Carry a small computer and its 5 V converter under the deck of a mobile robot. x and y start at the middle of the computer's case; z is 0 at the deck's underside and runs down.

- Deck: 5 thick, 5.5 holes on a 30 grid, one of them at (-43, 0). Nothing may stand more than 7 above its top.
- Computer: 85 x 56, its middle at (2.5, 0), M2.5 holes at x -36.5 and 21.5, y ±24.5. Parts on its deck side stand out 1.5.
- Its memory card, 11 wide, is drawn out toward -x along y 0.
- Converter: 42 x 27, its middle at (-84, -27), ears for 2.9 tapping screws 52 apart along x.
- A cover 101 x 64 closes over the computer from below.
- About 0.2 kg in all, knocks of 20 g.
- 200 a year.

The load is about 40 N at worst, so the shape is settled by position, not strength. At 200 a year, sintered PA12 gives bosses and pegs on both faces without tooling, and it insulates the boards from the deck.

A 3 mm plate, 101 x 64 mm like the cover, lies flat on the deck. Two M3 screws go through grid holes at (-43, 0) and (17, 0). They would float in 5.5 mm holes, so two 5 mm pegs at (-13, 0) and (-73, -30) enter other holes and fix the position.

Four bosses, 5 mm high, lift the computer clear of the parts on its back. Their 3.5 mm holes take heat-set M2.5 inserts, so that the computer can come out again without wearing the nylon.

The converter sits on a wing, on two bosses with 2.3 mm pilot holes. The wing ends at y -13, which leaves the card's way free for fingers.

The model, in CadQuery:

```python
"""Computer carrier. Lies against the deck, where two pegs keep its screws in the middle of their holes, with four bosses for the computer and two for the converter."""

import cadquery as cq

GRID = 30
CLEAR = {2.2: 2.4, 2.5: 2.9, 3: 3.4, 4: 4.5, 5: 5.5}  # clearance holes for screws
LEAD_IN = 0.5
PEG_D = 5
PEG_H = 3
CASE_X = -6 * GRID
CASE_Y = -43
CASE_L = 101
CASE_W = 64
CASE_CORNER = 2
CASE_SCREWS = [(CASE_X, 0), (CASE_X, -2 * GRID)]
CASE_PEGS = [(CASE_X, -GRID), (CASE_X + GRID, GRID)]
CARRIER_T = 3
PI_SPACER = 5
PI_L = 85
PI_X = 2.5
PI_HOLES = [(PI_X - PI_L / 2 + 3.5 + x, y) for x in (0, 58) for y in (-24.5, 24.5)]  # M2.5 on 58 x 49
CONVERTER_AT, CONVERTER, CONVERTER_EARS = (-84, -27), (42, 27, 14), 52  # beside the card's way
PI_Z = CARRIER_T + PI_SPACER
PI_END = PI_X - PI_L / 2
CARRIER_FIXINGS = [(CASE_Y - y, 0) for _, y in CASE_SCREWS]
CONVERTER_SCREWS = [(CONVERTER_AT[0] + side * CONVERTER_EARS / 2, CONVERTER_AT[1]) for side in (-1, 1)]

boss = 12
end, root = CONVERTER_SCREWS[0][0] - boss / 2 - 1, PI_END + 5

base = cq.Workplane("XY")
top = cq.Workplane("XY", origin=(0, 0, CARRIER_T))

tongue = (
    base.center((end + root) / 2, CONVERTER_AT[1])
    .rect(root - end, CONVERTER[1] + 1)
    .extrude(CARRIER_T)
    .edges("|Z")
    .fillet(CASE_CORNER)
)
carrier = (
    base.rect(CASE_L, CASE_W)
    .extrude(CARRIER_T)
    .edges("|Z")
    .fillet(CASE_CORNER)
    .union(tongue)
    .copyWorkplane(base)
    .pushPoints(CARRIER_FIXINGS)
    .circle(CLEAR[3] / 2)
    .cutBlind(CARRIER_T)
)

pegs = (
    base.pushPoints([(CASE_Y - y, CASE_X - x) for x, y in CASE_PEGS])
    .circle(PEG_D / 2)
    .extrude(-PEG_H)
    .faces("<Z")
    .edges()
    .chamfer(LEAD_IN)
)
pi_bosses = top.pushPoints(PI_HOLES).circle(3.3).extrude(PI_SPACER)
converter_bosses = top.pushPoints(CONVERTER_SCREWS).rect(boss + 1, boss).extrude(PI_SPACER)

result = (
    carrier.union(pegs)
    .union(pi_bosses)
    .union(converter_bosses)
    .cut(base.pushPoints(PI_HOLES).circle(3.5 / 2).extrude(PI_Z))
    .cut(base.pushPoints(CONVERTER_SCREWS).circle(2.3 / 2).extrude(PI_Z))
)
```
